A force sensor has to go on the last joint of each robot arm, and the two don't share a bolt pattern. Four adapters a year.

From the joint's plane: the turning output is 58 mm in diameter and ends at 21 mm. A wider rim on it ends at 3 mm. Its only fixings are four radial M3 threads at 12 mm, 90° apart. The sensor is 66 mm in diameter, with four M4 threads on a 44 mm circle, turned 45° from the radial ones, and a centring boss 26 mm across and 2 high. Keep its face within 35 mm of the joint's plane, because every millimetre costs payload. Thin leads run from the output's end into the sensor's middle.

It sees 7.7 N m of twist and 4 N m of bending.

Radial threads on one side and axial ones on the other lead to a cup. It slides over the output from 3 mm to 22 mm, and its 5 mm floor puts the sensor's face at 27 mm.

It is turned from 6061, with a 58.1 mm bore and a 66 mm outside to match the sensor. The wall is then just under 4 mm. An M3 countersink takes 2 of that and leaves 2 under the head, with no heads standing out where the wrist works close to things. Twist puts 7.7 / 0.029 / 4 = 66 N across each screw.

The sensor's M4 screws go in from inside the cup, so the sensor is fitted first and the pair then slides onto the arm. Their heads are sunk in the floor, because the output ends only 1 mm away. A 26 mm hole centres the sensor's boss and lets the leads through.

CAD program (FreeCAD, mm):

```python
"""Tool adapter. A cup on the output of the arm's last joint, which carries the force sensor."""

import math

import FreeCAD as App
import Part
from FreeCAD import Vector

CLEAR = {2.5: 2.9, 3: 3.4, 4: 4.5, 5: 5.5, 6: 6.6, 8: 9}  # ISO 273, medium
SINK = 2.24  # ISO 10642: head over thread
SUNK = 0.3  # countersunk heads lie this far under the face
LEAD_IN = 0.5


def around(diameter, z, k, count, start):
    angle = math.radians(start + 360 * k / count)
    return Vector(diameter / 2 * math.cos(angle), diameter / 2 * math.sin(angle), z)


def bolt_circle(diameter, count, z=0, start=0, down=False):
    out = Vector(0, 0, -1 if down else 1)
    return [(around(diameter, z, k, count, start), out) for k in range(count)]


def radial(diameter, z, count=4, start=45):
    """Places round a cylinder, looking outward."""
    return [(around(diameter, z, k, count, start), around(2, 0, k, count, start)) for k in range(count)]


def bore(part, spots, diameter, depth):
    return part.cut([Part.makeCylinder(diameter / 2, depth, point, out * -1) for point, out in spots])


def countersunk(part, spots, thread, depth):
    part = bore(part, spots, CLEAR[thread], depth)
    mouth = SINK * thread / 2 + SUNK + 1
    sinks = [
        Part.makeCone(mouth, CLEAR[thread] / 2, mouth - CLEAR[thread] / 2, point + out, out * -1)
        for point, out in spots
    ]
    return part.cut(sinks)


def turned(*outline):
    """A round piece, from the corners of its half section (diameter, z) or (diameter, z, chamfer)."""
    points = []
    for k, (diameter, z, *edge) in enumerate(outline):
        corner = Vector(diameter / 2, 0, z)
        if edge:
            for p in (outline[k - 1], outline[(k + 1) % len(outline)]):
                side = Vector(p[0] / 2, 0, p[1]) - corner
                side.normalize()
                points.append(corner + side * edge[0])
        else:
            points.append(corner)
    section = Part.Face(Part.makePolygon(points + points[:1]))
    return section.revolve(Vector(0, 0, 0), Vector(0, 0, 1), 360)


SLIM = {"d": 58, "half": 21, "collar": 66}
FLANGE = 3
RIM_SCREW = 12


def rim_screws(diameter, side=1, count=4):
    return radial(diameter, side * RIM_SCREW, count)


ADAPTER_TOP = 27
SENSOR_PCD = 44


def sensor_holes(z):
    return bolt_circle(SENSOR_PCD, 4, z, 0, down=True)


inside, floor = SLIM["d"] + 0.1, SLIM["half"] + 1
adapter = turned(
    (inside, FLANGE, LEAD_IN),
    (SLIM["collar"], FLANGE, LEAD_IN),
    (SLIM["collar"], ADAPTER_TOP, LEAD_IN),
    (26, ADAPTER_TOP),
    (26, floor),
    (inside, floor),
)
adapter = countersunk(adapter, rim_screws(SLIM["collar"]), 3, 8)
adapter = countersunk(adapter, sensor_holes(floor), 4, ADAPTER_TOP - floor)

result = adapter.removeSplitter()
Part.show(result)
```
